For a child's one-button remote we need the back half, which doubles as the cover of its coin cell. Take the seam with the front as zero height and the middle of the remote as origin, y toward the nose. The outline is 20 x 39.4 mm, and the front's wall is 1.0 mm thick. The circuit board's underside lies on the seam. The board is 0.8 mm FR4 and hangs on four studs of the front, at x ±5.2 and y 2.4 and 12, whose melted heads are 2.6 mm across and reach down to -0.5 mm.

The cell, 12.5 x 2.0 mm, hangs under the board at y -7, with a spring contact beneath it that needs room to -3.2 mm. Screw bosses of the front end at -2.6 mm, at y 1.2 and y -15.2. The screws have a 2.7 mm head, a 1.0 mm waist 3.7 mm long, then a 1.4 mm thread, and they must stay in this half when undone. The button's switch needs 1.6 N, which comes down on the board at y 11.4, and a child will press harder. A 3 mm infrared diode looks out through the seam at the nose. This half may be 6 mm deep. Yearly quantity is 500,000.

The screws shape this part most. Each sits in a 3.1 mm well that ends in a web 1.05 mm thick with a 1.15 mm hole. The 1.4 mm thread is driven through once. After that the 1.0 mm waist runs free and the thread can't fall back out. The webs' tops meet the front's bosses, so the screws clamp solid plastic.

It is an ABS moulding with a 1.0 mm floor, 4.9 mm deep. A lip 1.0 mm high stands inside the front's wall with 0.15 mm of play and lines up the halves. It is cut away at the nose, where half of a 3.6 mm opening lets the diode see out.

Four ribs centre the cell with just under 0.3 mm of play, and their ramped tops guide it in as the cover closes. A post ends 0.1 mm under the board at y 8.6, 2.8 mm from the switch's middle. The switch's 1.6 N doesn't bring the board down to it: between studs 10.4 mm apart, a 5 mm wide strip of the board (20,000 MPa, I = 0.213 mm⁴) bends 1.6 x 10.4³ / (48 x 20,000 x 0.213) = 0.009 mm. The post only stops the board when a child presses much harder, with about 18 N or more.

CAD program (build123d, mm):

```python
"""Remote back. The cell's cover: it comes off with its two screws, and all else stays in the front.

Here z = 0 is the back's outer face, and the seam lies at z = 4.9.
"""

from math import cos, radians, sin, tan
from build123d import *

WALL = 1.0  # round the screws' wells, and of the coin cell's ribs
DRAFT = 1
LEAD_IN, INSIDE_CORNER = 0.3, 0.3
DIAGONALS = (45, 135, 225, 315)  # bearings of the coin cell's ribs
DIODE_D = 3
REMOTE_OUTLINE = ((0, -19.8), (8.5, -17.5), (10, -15.6), (10, 14.6), (7.9, 17), (2.4, 19.7))  # right half
REMOTE_SEAM = 4.9
REMOTE_WALL = 1.0
LIP_T, LIP_H, LIP_PLAY = 1.0, 1.0, 0.15  # the back's lip lies inside the front's wall
REMOTE_CORNER, REMOTE_EDGE = 1.6, 0.8
WEB_HOLE_D = 1.15
REMOTE_SCREW_Z, WELL_D = 1.25, 3.1
REMOTE_BOSS_D = 3.4
REMOTE_BOSS_Z = 2.3
STUD_D = 1.2
REMOTE_PROP_Y = 8.6  # a post of the back stops the board here when the button is pressed hard
REMOTE_PLAY = 0.25
COIN_D = 12.5
COIN_Y = -7
COIN_RIB_L, COIN_LEAD_IN = 2.5, 1.2
REMOTE_DIODE_Y = 14
LIP_INSET = REMOTE_WALL + LIP_PLAY + LIP_T
REMOTE_SCREWS = [(0, COIN_Y + way * ((COIN_D + REMOTE_BOSS_D) / 2 + REMOTE_PLAY)) for way in (1, -1)]


def polar(r, bearing, side=0):
    """The point r out along a bearing, and side to the left of it."""
    c, s = cos(radians(bearing)), sin(radians(bearing))
    return (r * c - side * s, r * s + side * c)


def at(r, bearing, z=0):
    """A place r out along a bearing, its x pointing outward."""
    return Location((*polar(r, bearing), z), (0, 0, bearing))


def lean(height, draft=DRAFT):
    return height * tan(radians(draft))


def facing_down(z):
    return Plane((0, 0, z), x_dir=(1, 0, 0), z_dir=(0, 0, -1))


def turned(section):
    """A solid of revolution about z, from the corners (r, z) of its section."""
    with BuildPart() as solid:
        with BuildSketch(Plane.XZ):
            Polygon(*section, align=None)
        revolve(axis=Axis.Z)
    return solid.part


def post(d, z0, z1, draft=DRAFT):
    """A round post from its root at z0 to its tip at z1, where it is d across."""
    return turned([(0, z0), (d / 2 + lean(abs(z1 - z0), draft), z0), (d / 2, z1), (0, z1)])


def rib(x0, x1, w, z0, z1, draft=DRAFT):
    """A rib along x from its root at z0, where it is w wide, to z1; drafted all round."""
    with BuildPart() as solid:
        with BuildSketch(Plane.XY.offset(z0) if z1 > z0 else facing_down(z0)):
            with Locations(((x0 + x1) / 2, 0)):
                Rectangle(x1 - x0, w)
        extrude(amount=abs(z1 - z0), taper=draft)
    return solid.part


def around(shape, bearings, r=0):
    return [at(r, b) * shape for b in bearings]


def remote_plan(inset):
    corners = [*REMOTE_OUTLINE, *[(-x, y) for x, y in REMOTE_OUTLINE[:0:-1]]]
    with BuildSketch() as plan:
        Polygon(*corners, align=None)
        if inset:
            offset(amount=-inset, kind=Kind.INTERSECTION)
        fillet(plan.vertices(), max(REMOTE_CORNER - inset, 0.5))
    return plan.sketch


def remote_half(z, side=0):
    """One half of the remote's body from the seam to its face at z; with side, the room inside a side wall so thick."""
    up = z > REMOTE_SEAM
    plan = remote_plan(side)
    with BuildPart() as half:
        extrude(Pos(0, 0, REMOTE_SEAM) * plan, amount=abs(z - REMOTE_SEAM) - (REMOTE_WALL if side else 0), dir=(0, 0, 1 if up else -1))
        draft(half.faces() - half.faces().filter_by(Axis.Z), Plane.XY.offset(REMOTE_SEAM), DRAFT if up else -DRAFT)
        fillet(half.faces().sort_by(Axis.Z)[-1 if up else 0].edges(), INSIDE_CORNER if side else REMOTE_EDGE)
    return half.part


def remote_eye():
    """The opening for the infrared diode, half in each shell."""
    with BuildPart() as eye:
        with BuildSketch(Plane.XZ.offset(-REMOTE_DIODE_Y)):
            with Locations((0, REMOTE_SEAM)):
                Circle(DIODE_D / 2 + 0.3)
        extrude(amount=-8)
    return eye.part


seat, top = COIN_D / 2 + REMOTE_PLAY, REMOTE_SEAM - 0.3
outside, inside = remote_plan(LIP_INSET - LIP_T), remote_plan(LIP_INSET)
with BuildPart() as lip:
    extrude(Pos(0, 0, REMOTE_SEAM) * outside, amount=LIP_H, dir=(0, 0, 1))
    chamfer(lip.faces().sort_by(Axis.Z)[-1].edges(), LEAD_IN)
    extrude(Pos(0, 0, REMOTE_SEAM) * inside, amount=LIP_H, dir=(0, 0, 1), mode=Mode.SUBTRACT)
    add(at(0, 90) * rib(REMOTE_DIODE_Y, 2 * REMOTE_DIODE_Y, DIODE_D + 1.4, REMOTE_SEAM + LIP_H, REMOTE_SEAM, 3), mode=Mode.SUBTRACT)
with BuildPart() as coin_rib:
    add(rib(seat, seat + COIN_RIB_L, WALL + 0.1, REMOTE_WALL, top))
    chamfer(coin_rib.faces().sort_by(Axis.Z)[-1].edges().sort_by(Axis.X)[0], COIN_LEAD_IN)
with BuildPart() as back:
    add(remote_half(0))
    add(remote_half(0, LIP_INSET), mode=Mode.SUBTRACT)
    add(lip.part)
    add(remote_eye(), mode=Mode.SUBTRACT)
    with Locations(*REMOTE_SCREWS):
        add(post(WELL_D + 2 * WALL, REMOTE_WALL, REMOTE_BOSS_Z))
        add(post(WELL_D, 0, REMOTE_SCREW_Z), mode=Mode.SUBTRACT)
        add(post(WEB_HOLE_D, 0, REMOTE_SEAM, 0), mode=Mode.SUBTRACT)
    add(Pos(0, REMOTE_PROP_Y) * post(STUD_D + 0.4, REMOTE_WALL, REMOTE_SEAM - 0.1))
    # four ramped ribs centre the coin cell
    with Locations((0, COIN_Y)):
        add(around(coin_rib.part, DIAGONALS))

result = back.part
```
